The skids of a small drone are open carbon tubes with sharp ends. Close them so they don't cut grass, hands or the van's lining.

- Tube: 10 mm outside diameter. The last 12 mm of it is free for this part.
- Next to that, a push-on foam sleeve of 19 mm diameter needs something to stop it working off the end.
- The tube's axis is 9.5 mm above the ground, and the foam, not this part, should touch down.
- It stays on for good, through knocks and damp grass.
- Four go on each craft, 40 a year.

A plain round cup does all of this, and turning it from ABS bar makes it in two short set-ups: bore and part off, then round the closed end.

The bore is 10.15 mm, which leaves 0.075 mm all round for adhesive, and 12 mm deep to use the whole free length of tube. A 0.4 mm chamfer at the mouth helps it start. The outside is 13 mm. That gives a wall of 1.4 mm and a shoulder 1.5 mm proud of the tube to stop the foam sleeve, while the cap stays 3 mm off the ground. The closed end is 2 mm thick with its edge rounded to 2 mm, so nothing sharp is left.

The model, in CadQuery:

```python
"""Skid cap."""

import cadquery as cq

TUBE10_D = 10
SKID_CAP_D, SKID_CAP_L, SKID_CAP_EDGE = 13, 14, 2
SKID_CAP_BORE, SKID_CAP_DEPTH = TUBE10_D + 0.15, 12

cap = (
    cq.Workplane("XY")
    .circle(SKID_CAP_D / 2)
    .extrude(SKID_CAP_L)
    .faces(">Z")
    .edges()
    .fillet(SKID_CAP_EDGE)
    .faces("<Z")
    .workplane()
    .hole(SKID_CAP_BORE, SKID_CAP_DEPTH)
    .faces("<Z")
    .edges(cq.selectors.RadiusNthSelector(0))
    .chamfer(0.4)
)

result = cap
```
